Inside the bellows of a hand-operated vacuum valve, this part links a rising screw spindle to the valve disc. It works in greased air. Heights are from the disc's upper face, valve shut.

- Disc: 304L, with a 15.94 mm spigot 3 mm high; permanent joint, made from above.
- Guide: a bronze sleeve of 32 mm bore, starting at 43 mm. A 3.9 mm pin in it, at 54 mm, points inward to 14.3 mm from the axis and must stop our part turning. Sleeve and pin must lift off upward together.
- Travel: 42 mm up, ending against a nut face at 103.5 mm.
- Swivel to be housed, from below: thrust bearing 51100 (24 mm across, 9 high), spindle head 20 x 4 mm, 0.25 mm play, washer 24.94 x 3 mm, circlip DIN 472 25 x 1.2.
- Load: 5 kN down on the bearing, 2.7 kN up on the circlip.
- Life: 10,000 cycles, with bakes at 150 °C.
- Quantity: 400 a year.

Travel fixes the length: the nut face at 103.5 mm less 42 mm leaves 61.5 mm. The stem is turned from 304L, like the disc it is welded to, and runs at 31.94 mm in the bronze sleeve. Shut, 18.5 mm of it is still guided.

The swivel's stack is 17.45 mm high. With 2 mm of metal above the circlip, the 25 mm socket is 19.45 mm deep. The circlip's groove is 26.2 mm across, so its wall offers 48 mm²: 2700 / 48 = 56 MPa.

The lowest 9 mm narrows to a 22 mm foot, which gives the torch room to reach the joint. At its chamfered end the foot has 153 mm², so 5 kN gives 33 MPa.

A 4 mm keyway is milled with its floor 14 mm from the axis, 0.3 mm clear of the pin. It still leaves 1.5 mm of wall over the socket and 0.9 mm over the circlip groove. It runs out at the foot and at the top, so the sleeve lifts off with its pin in place.

The model, in CadQuery:

```python
"""Stem."""

import cadquery as cq

EDGE = 0.5
RUN = 0.06  # play of running fits
CLAMP_GAP = 0.5  # under a screwed flange, so that it bears only on what it clamps
TOP_FLANGE_Z = 148
SEAT_Z = 47.5
TOP_FLANGE_T = 14.5
BONNET_Z = TOP_FLANGE_Z + TOP_FLANGE_T + CLAMP_GAP
BONNET_SPIGOT = 2
STROKE = 42
LIP_T = 0.5
LIP_GAP = 1.5
POPPET_T = 6.5
POPPET_H = POPPET_T + LIP_GAP + LIP_T
FOOT_D, FOOT_L, FOOT_BORE, FOOT_SPIGOT = 22, 9, 16, 3  # the stem's welded foot
PLATE_TOP = BONNET_Z - BONNET_SPIGOT
STEM_Z = SEAT_Z + POPPET_H
SLEEVE_BORE = 32
SLEEVE_GAP = 1
SLEEVE_Z = STEM_Z + STROKE + SLEEVE_GAP
SLEEVE_L = PLATE_TOP + CLAMP_GAP - SLEEVE_Z
NUT_SPIGOT = 2
NUT_Z = SLEEVE_Z + SLEEVE_L - NUT_SPIGOT
STEM_D, STEM_L = SLEEVE_BORE - RUN, NUT_Z - STROKE - STEM_Z
KEYWAY_W, KEYWAY_FLOOR = 4, 14  # open at both ends, so the sleeve lifts off with its pin
BEARING_H = 9
CLIP_T = 1.2
CLIP_GROOVE, CLIP_GROOVE_W, CLIP_LAND = 26.2, 1.3, 2
WASHER_T, END_PLAY = 3, 0.25
HEAD_T = 4
STEM_BORE, SOCKET_D = 14, 25
SOCKET_FLOOR = STEM_L - CLIP_LAND - CLIP_T - WASHER_T - END_PLAY - HEAD_T - BEARING_H

rim, seat = STEM_D / 2, FOOT_SPIGOT + EDGE
stem = (
    cq.Workplane("XZ")
    .polyline([
        (FOOT_BORE / 2, EDGE),
        (FOOT_BORE / 2 + EDGE, 0),
        (FOOT_D / 2, 0),
        (FOOT_D / 2, FOOT_L),
        (rim - EDGE, FOOT_L),
        (rim, FOOT_L + EDGE),
        (rim, STEM_L - EDGE),
        (rim - EDGE, STEM_L),
        (SOCKET_D / 2, STEM_L),
        (SOCKET_D / 2, SOCKET_FLOOR),
        (STEM_BORE / 2, SOCKET_FLOOR),
        (STEM_BORE / 2, seat),
        (FOOT_BORE / 2, seat),
    ])
    .close()
    .revolve(360, (0, 0, 0), (0, 1, 0))
)

clip_groove = (
    cq.Workplane("XY", origin=(0, 0, STEM_L - CLIP_LAND))
    .circle(CLIP_GROOVE / 2)
    .extrude(-CLIP_GROOVE_W)
)
keyway = (
    cq.Workplane("XY", origin=(0, KEYWAY_FLOOR, 0))
    .box(KEYWAY_W, KEYWAY_W, STEM_L, centered=(True, False, False))
)

result = stem.cut(clip_groove).cut(keyway)
```
